Design an LED panel's back, 20,000 a year. Datum: front-face centre, y up, z rearwards, mm.

- Front frame: meets at z 9, 345×240, corners 6; recess 343×238, 1.5 deep.
- Screws: 2.9 at (±167, ±35/±105), 2.2 at (±56, ±117.6).
- Heat tray: back at z 13.5, to be held down. Open round the foam (24 square), the catches (23×25), the switch and power socket (80×36 at (0, −73)) and, 9 wide beyond y ±112.5, the 2.2 screws.
- Foam, 20 square, 4 thick at (±140, ±60): back at z 11.8 when free, to be squeezed to z 10.5.
- Driver board: rear face z 18, screws (±47, −9/−47), shafts (±37, −20).
- Switch 19×12.7 at (−25, −77); 12 mm power socket at (25, −77).
- Batteries, 70.8×38.5, base at z 22, side grooves 2 above it: centred x ±78, sliding down onto pins 31 apart at z 26, end wall y −91. Sprung catches, 16×18, behind them.
- Bracket: 1/4-20 insert, 8 across, in the lower edge at z 21, between 4 mm pegs 22 apart. Brings 3 N m.

Inside: 25 W, no fan, air 40 °C.

Most of the panel needs little depth, so the shell ends at z 16.5, and only a 210 × 112 mm bay and the insert's block below it reach z 30.5. It is an ABS moulding with 2 mm walls and mostly 1° of draft.

The bracket's moment enters at the lower edge. From the insert's boss two 1.5 mm ribs run up the bay. They are 14.9 mm deep at the boss, where they alone would see about 30 MPa of ABS's 40, and taper to clear the driver board. Higher up the bay's whole width shares the load.

The battery floors lie at z 22. Four lugs, two a side, hold each pack's grooves, and a window under each lug lets the mould form it without a slide. The bays are 71.3 mm clear, with a well for each catch.

Dimples reach in to squeeze the foam, and low ribs stop 0.1 mm behind the tray. With no fan, rows of 2.5 mm slots along the top, along the bottom on either side of the bay, and in the bay let air through. A 1.3 mm tongue locates the frame.

The model, in FreeCAD:

```python
"""Rear shell."""

import FreeCAD as App
import Part
from FreeCAD import Vector
from math import copysign, radians, tan

DRAFT = 1
KEY_X, KEY_D, KEY_H = 11, 4, 2  # two pegs keep the head from turning on its screw
HEAD_W = 345
HEAD_H = 240
HEAD_T = 30.5
CORNER = 6
WALL, FACE, SEAM, RIM = 2, 2.5, 9, 16.5
FLOOR = RIM - WALL
CASE_SCREWS = [(x, y) for x in (-167, 167) for y in (-105, -35, 35, 105)]
SCREW_SEAT, PILOT = 11.5, 2.3
EDGE_X = 56
EDGE_Y = HEAD_H / 2 - 2.4
EDGE_BOSS = 4.7
EDGE_SEAT = 13.5
EDGE_SCREWS = [(x, y) for x in (-EDGE_X, EDGE_X) for y in (-EDGE_Y, EDGE_Y)]
DIFFUSER_T = 1
GUIDE_T = 4
REFLECTOR_T = 0.3
GUIDE_Z = FACE + DIFFUSER_T
PADS, PAD_W, PAD_T = [(x, y) for x in (-140, 140) for y in (-60, 60)], 20, 4
PAD_SEAT = GUIDE_Z + GUIDE_T + REFLECTOR_T + 0.68 * PAD_T
TRAY_H = 11
TRAY_Z = FACE + TRAY_H
NOTCH_Y = HEAD_H / 2 - 7.5
BAY_W, BAY_H, BAY_Y = 210, 112, -55  # electronics bay
MOUNT_Y, MOUNT_Z, INSERT_D = -HEAD_H / 2 - 0.5, 21, 8
SPINE_X, SPINE_T, SPINE_L, SPINE_KNEE, SPINE_Z = 2.5, 1.5, 110, -31, 23  # two ribs up the bay from the insert's boss
PACK_W, PACK_L, PACK_X, PACK_END, PACK_Z = 38.8, 71.3, 78, -91, 22  # bays for NP-F batteries
CONTACTS = [x + s * 15.5 for x in (-PACK_X, PACK_X) for s in (-1, 1)]
CONTACT_HOLE = 2.34
CONTACT_Z = 26
CONTACT_COLLAR = 4
CONTACT_SEAT = PACK_END - 1.1
LUGS = [(x + s * (PACK_W / 2 - 0.5), PACK_END + y) for x in (-PACK_X, PACK_X) for s in (-1, 1) for y in (12, 52)]
CATCH_W = 16
CATCH_L = 18
WELL_Z = 13
CATCHES = [(x, PACK_END + PACK_L + CATCH_L / 2) for x in (-PACK_X, PACK_X)]
DRIVER_Y = -28
DRIVER_Z = 18
DRIVER_HOLES = [(x, y) for x in (-47, 47) for y in (-19, 19)]
POTS = [(-37, 8), (37, 8)]
SWITCH_AT, JACK_AT, JACK_FLATS = (-25, -77), (25, -77), 11
RIBS = [(x, 1) for x in (-124, -44, 44, 124)] + [(-124, -1), (124, -1)]  # upper and lower half
VENTS = [(x, y) for x in range(-152, 153, 8) for y in (-102, 102) if y > 0 or abs(x) > BAY_W / 2 + 5]
BAY_VENTS = [(x, y) for x in range(-20, 21, 5) for y in (-98, -22)]

Y_AXIS = Vector(0, 1, 0)
Z_AXIS = Vector(0, 0, 1)


def placed(part, places):
    """A copy of the part at each place."""
    return [part.translated(Vector(x, y, 0)) for x, y in places]


def rounded_rect(w, h, r, z):
    """A wire round the Z axis, with corners of radius r."""
    x, y = w / 2 - r, h / 2 - r
    return Part.Wire([
        Part.makeLine(Vector(w / 2, -y, z), Vector(w / 2, y, z)),
        Part.makeCircle(r, Vector(x, y, z), Z_AXIS, 0, 90),
        Part.makeLine(Vector(x, h / 2, z), Vector(-x, h / 2, z)),
        Part.makeCircle(r, Vector(-x, y, z), Z_AXIS, 90, 180),
        Part.makeLine(Vector(-w / 2, y, z), Vector(-w / 2, -y, z)),
        Part.makeCircle(r, Vector(-x, -y, z), Z_AXIS, 180, 270),
        Part.makeLine(Vector(-x, -h / 2, z), Vector(x, -h / 2, z)),
        Part.makeCircle(r, Vector(x, -y, z), Z_AXIS, 270, 360),
    ])


def block(w, h, r, z0, z1, places=((0, 0),), taper=DRAFT):
    """A rounded rectangle at z0, drawn out to z1 with draft, at each place."""
    d = abs(z1 - z0) * tan(radians(taper))
    ends = [rounded_rect(w, h, r, z0), rounded_rect(w - 2 * d, h - 2 * d, r - d, z1)]
    return placed(Part.makeLoft(ends, True, True), places)


def boss(d, z0, z1, places, taper=DRAFT):
    """A circle at z0, drawn out to z1 with draft, at each place."""
    height = abs(z1 - z0)
    if taper == 0:
        return placed(Part.makeCylinder(d / 2, height, Vector(0, 0, min(z0, z1))), places)
    (low, r_low), (high, r_high) = sorted([(z0, d / 2), (z1, d / 2 - height * tan(radians(taper)))])
    cone = Part.makeCone(r_low, r_high, height, Vector(0, 0, low))
    # The seam of each cone faces the nearer side wall
    return [
        cone.rotated(Vector(), Z_AXIS, 180 if x < 0 else 0).translated(Vector(x, y, 0))
        for x, y in places
    ]


def boxes(w, h, z0, z1, places):
    """A plain box from z0 up to z1, centred on each place."""
    return placed(Part.makeBox(w, h, z1 - z0, Vector(-w / 2, -h / 2, z0)), places)


def side_prism(points, t):
    """An outline of (y, z) points, drawn out by t to both sides of x = 0."""
    outline = Part.makePolygon([Vector(-t, y, z) for y, z in points + points[:1]])
    return Part.Face(outline).extrude(Vector(2 * t, 0, 0))


def inward(places, step):
    """Points near the long edges, moved toward the middle of the head."""
    return [(x, y - copysign(step, y)) for x, y in places]


def shell_form(inset):
    """The rear shell as a solid, less a wall of inset all round."""
    packs = [(x, PACK_END + 49.9) for x in (-PACK_X, PACK_X)]
    pad = PAD_W - 2 + 2 * inset
    form = block(HEAD_W - 2 * inset, HEAD_H - 2 * inset, CORNER - inset, SEAM, RIM - inset)[0]
    top = max(form.Faces, key=lambda face: face.CenterOfMass.z)
    return (
        form.makeFillet(3 - inset, top.Edges)
        .fuse(block(BAY_W - 2 * inset, BAY_H - 2 * inset, 6 - inset, SEAM, HEAD_T - inset, [(0, BAY_Y)]))
        .fuse(block(32 - 2 * inset, 24 - 4 * inset, 3 - inset, SEAM, HEAD_T - inset, [(0, MOUNT_Y + 11.5)]))
        .cut(block(PACK_W + 0.3 + 2 * inset, 100 + 3.5 * inset, 1 + inset, HEAD_T, PACK_Z - inset, packs))
        .cut(block(pad, pad, 1 + inset, RIM, PAD_SEAT + WALL - inset, PADS))  # dimples that squeeze the foam
    )


def lug_windows():
    """Openings under the battery lugs, through which the core forms them and their lead-in."""
    under = PACK_Z + 2.2
    lead_in = side_prism([(0, under), (3.1, under), (3.1, under + 1.1)], 1.1)
    window = block(3, 8, 0.7, PACK_Z - WALL - 1, under, taper=3)[0].fuse(lead_in)
    return placed(window, LUGS)


def spine_ribs():
    """Carry the head's tilting moment from the insert's boss to the top wall of the bay; they taper to pass over the wires and the driver board."""
    low, foot, top = TRAY_Z + 0.1, BAY_Y - SPINE_L / 2 + WALL, BAY_Y + SPINE_L / 2
    clearance = side_prism([(foot, low), (top, low), (top, SPINE_Z), (SPINE_KNEE, SPINE_Z)], SPINE_T)
    rib = block(SPINE_T, SPINE_L, 0.3, HEAD_T - WALL, low, [(0, BAY_Y)], 0.5)[0].cut(clearance)
    return placed(rib, [(-SPINE_X, 0), (SPINE_X, 0)])


shell = (
    shell_form(0)
    .fuse(block(HEAD_W - WALL - 0.2, HEAD_H - WALL - 0.2, CORNER - WALL / 2, SEAM, SEAM - 1.3, taper=0))  # tongue
    .cut(shell_form(WALL))
    .cut(block(HEAD_W - 2 * WALL, HEAD_H - 2 * WALL, CORNER - WALL, SEAM, 0, taper=0))
    .fuse(boss(8.4, FLOOR + 0.5, SEAM, CASE_SCREWS))
    .cut(boss(6, RIM, SCREW_SEAT, CASE_SCREWS))
    .cut(boss(3.2, SEAM, RIM, CASE_SCREWS, 0))
)

# The screws of the long edges lie in open pockets, and the tongue gives way to the bezel's bosses
shell = (
    shell
    .cut(block(EDGE_BOSS + 2, 6, 0.3, SEAM, SEAM - 2, EDGE_SCREWS, 0))
    .fuse(block(EDGE_BOSS + 3, 5.8, 1, FLOOR + 0.5, EDGE_SEAT - 1.5, inward(EDGE_SCREWS, 1.2)))
    .fuse(block(EDGE_BOSS + 1, EDGE_BOSS - 0.4, 1, EDGE_SEAT - 1.5, SEAM, inward(EDGE_SCREWS, 0.2)))
    .cut(block(4.8, 10, 2.2, RIM, EDGE_SEAT, inward(EDGE_SCREWS, -2.6)))
    .cut(boss(2.5, SEAM, RIM, EDGE_SCREWS, 0))
)

# Ribs hold the tray down
shell = shell.fuse(
    block(1.2, NOTCH_Y + 1, 0.3, FLOOR, TRAY_Z + 0.1, [(x, s * (NOTCH_Y - 1) / 2) for x, s in RIBS])
)

# Boss, ribs, flat seat and hole of the 1/4-20 insert
shell = (
    shell
    .fuse(block(15, 10, 1, HEAD_T - WALL, TRAY_Z + 0.1, [(0, MOUNT_Y + 7)]))
    .fuse(spine_ribs())
    .cut(Part.makeBox(40, 5, 40, Vector(-20, MOUNT_Y - 5, MOUNT_Z - 20)))
    .cut(Part.makeCylinder(INSERT_D / 2, 19 / 2, Vector(0, MOUNT_Y, MOUNT_Z), Y_AXIS))
    .cut([
        Part.makeCylinder(KEY_D / 2 + 0.15, KEY_H + 0.3, Vector(x, MOUNT_Y, MOUNT_Z), Y_AXIS)
        for x in (-KEY_X, KEY_X)
    ])
)

# Posts of the driver board, and openings for the controls
posts = [(x, y + DRIVER_Y) for x, y in DRIVER_HOLES]
pots = [(x, y + DRIVER_Y) for x, y in POTS]
jack = boss(2 * 6.1, HEAD_T - WALL, HEAD_T, [JACK_AT], 0)[0].common(
    boxes(14, JACK_FLATS + 0.2, HEAD_T - WALL, HEAD_T, [JACK_AT])[0]
)
shell = (
    shell
    .fuse(boss(6.2, HEAD_T - WALL, DRIVER_Z, posts))
    .cut(boss(PILOT, DRIVER_Z, HEAD_T - WALL - 0.5, posts, 0))
    .cut(boss(2 * 3.65, HEAD_T - WALL, HEAD_T, pots, 0))
    .cut(jack)
    .cut(boxes(19.4, 13, HEAD_T - WALL, HEAD_T, [SWITCH_AT]))
)

# Battery bays: lugs, contact holes, and the well of each catch with slots for its barbs
barbs = [(x + s * (CATCH_W / 2 - 1.1), y) for x, y in CATCHES for s in (-1, 1)]
shell = (
    shell
    .fuse(block(2, 6, 0.3, PACK_Z + 2, PACK_Z + 4.2, LUGS))
    .cut(lug_windows())
    .cut([
        Part.makeCylinder(CONTACT_HOLE / 2, 10, Vector(x, CONTACT_SEAT - 5, CONTACT_Z), Y_AXIS)
        for x in CONTACTS
    ])
    .cut([
        Part.makeCylinder(CONTACT_COLLAR / 2 + 0.1, 2, Vector(x, CONTACT_SEAT, CONTACT_Z), Y_AXIS)
        for x in CONTACTS
    ])
    .fuse(block(CATCH_W + 3.8, CATCH_L + 3.8, 1.5, PACK_Z - WALL, WELL_Z, CATCHES))
    .cut(block(CATCH_W + 0.6, CATCH_L + 0.6, 0.3, PACK_Z, WELL_Z + 1.5, CATCHES, 0.7))
    .cut(boxes(2.6, CATCH_L + 0.4, WELL_Z - 1.5, WELL_Z + 1.5, barbs))
    .cut(boxes(2.5, 22, RIM - WALL, RIM + WALL, VENTS))
    .cut(boxes(2.5, 16, HEAD_T - WALL, HEAD_T + WALL, BAY_VENTS))
)

result = shell.removeSplitter()
Part.show(result)
```
